Air and signals cross a robot's tool axis through a rotary union that hangs in a central bore. The union's rotor must turn with the tool flange below it. This part links the two.

Radii are from the tool axis, heights from the flange's top face:
- Flange: bore of radius 37.5 mm. Two M4 threads, 8 mm deep, lie 44 mm from the axis and 6 mm either side of the pin's line.
- Rotor: 42 mm across, with a radial pin 6 mm thick at 135 mm up, ending at radius 33 mm.
- Union's fixed body: 58 mm across, ending 155 mm up, above the pin.
- The bore above the flange has a radius of 37.5 mm; close to the flange there is room to radius 52 mm.

The flange is raised from below, so the pin must be caught blind. Drag is up to 2 N m, turning ±360° at 305°/s. The part must not load the rotor along its axis. 300 a year.

The pin must be driven sideways yet stay free up and down, so I use a fork that is open at the top. The slot is 6.4 mm wide, 0.4 mm over the pin, and leaves 7 mm under it. Its mouth flares to 16.4 mm, so the fork finds the pin as the flange comes up, provided that the rotor has first been turned by hand to within 10° of it. The pin is then at most 5.3 mm off the slot's middle, and meets the slope of the flare, not the tip of a prong, where it could jam and load the rotor along its axis.

The part is an L of 5 mm S235, laser-cut, bent once, drilled and zinc-plated. Its upright is 26 mm wide and 149 mm tall. It stands between radii 25 and 30 mm: 4 mm clear of the rotor, with its corners 4.8 mm inside the bore. The foot reaches out over the edge of the flange's bore to 49.5 mm and takes two M4 x 12 screws, which go 7 mm into the flange. Their holes begin less than 7 mm from the bend, which could pull them out of round, so they are drilled after it.

At the pin, 2 N m is about 73 N. On a 135 mm lever it bends the upright in its own plane, where it is stiff: 10 N m over 563 mm³ is 18 MPa.

The foot is the weak spot, and sets the thickness of the sheet. It takes the same 10 N m as a twist where it reaches over the edge of the bore. In 3 mm sheet that would be about 140 MPa of shear over 72 mm³, and S235 yields at about 136 MPa: the foot would give way at full drag. In 5 mm sheet it is 53 MPa over 190 mm³.

CAD program (OpenSCAD, mm):

```openscad
// Union driver. The z axis is the tool axis, and the flange's top face lies at z = -323; the rotor's pin points along +x.

$fn = 96;
eps = 0.01;

CLEAR_M4 = 4.5;
DRUM_BOTTOM = -328;
UNION_PIN = [6, 100];  // diameter, length
DRIVER_X = [25, 49.5];
DRIVER_Z = DRUM_BOTTOM + 5;
DRIVER_HALF = 13;
DRIVER_T = 5;
DRIVER_SCREWS = [[44, -6], [44, 6]];
T_PAD = -88;

function unit(v) = v / norm(v);
function xy(c) = [c[0], c[1]];

// The points of the corner at p, between its neighbours a and b, rounded to radius r.
function rounded(a, p, b, r) =
    r == 0 ? [p] :
    let (
        u = unit(a - p),
        v = unit(b - p),
        half = acos(u * v) / 2,
        centre = p + unit(u + v) * r / sin(half),
        first = p + u * r / tan(half) - centre,
        start = atan2(first[1], first[0]),
        sweep = (cross(u, v) < 0 ? 1 : -1) * (180 - 2 * half),
        steps = ceil($fn * abs(sweep) / 360)
    )
    [for (i = [0 : steps]) centre + r * [cos(start + sweep * i / steps), sin(start + sweep * i / steps)]];

// A face through corners [x, y, radius].
module outline(corners) {
    n = len(corners);
    polygon([
        for (k = [0 : n - 1])
            each rounded(xy(corners[(k + n - 1) % n]), xy(corners[k]), xy(corners[(k + 1) % n]), corners[k][2])
    ]);
}

// The section of the bent sheet, as (x, z).
module bent(thickness, radius) {
    x = DRIVER_X[0];
    z = DRIVER_Z;
    outline([
        [x, z + 3 * thickness, 0],
        [x, z, radius + thickness],
        [DRIVER_X[1], z, 0],
        [DRIVER_X[1], z + thickness, 0],
        [x + thickness, z + thickness, radius],
        [x + thickness, z + 3 * thickness, 0]
    ]);
}

// The upright of the union's driver above its bend, as (y, z), forked for the rotor's pin.
module driver_outline() {
    pin = T_PAD - UNION_PIN[1];
    half = UNION_PIN[0] / 2 + 0.2;
    side = [
        [DRIVER_HALF, DRIVER_Z + 2 * DRIVER_T, 0],
        [DRIVER_HALF, pin + 14, 2],
        [half + 5, pin + 14, 1],
        [half, pin + 6, 2],
        [half, pin - 10, 2]
    ];
    outline(concat(
        side,
        [for (k = [len(side) - 1 : -1 : 0]) [-side[k][0], side[k][1], side[k][2]]]
    ));
}

difference() {
    union() {
        rotate([90, 0, 0])
            linear_extrude(height = 2 * DRIVER_HALF, center = true)
                bent(DRIVER_T, DRIVER_T);
        translate([DRIVER_X[0], 0, 0])
            rotate([90, 0, 90])
                linear_extrude(height = DRIVER_T)
                    driver_outline();
    }
    // drilled after bending
    for (p = DRIVER_SCREWS)
        translate([p[0], p[1], DRIVER_Z - eps])
            cylinder(d = CLEAR_M4, h = DRIVER_T + 2 * eps);
}
```
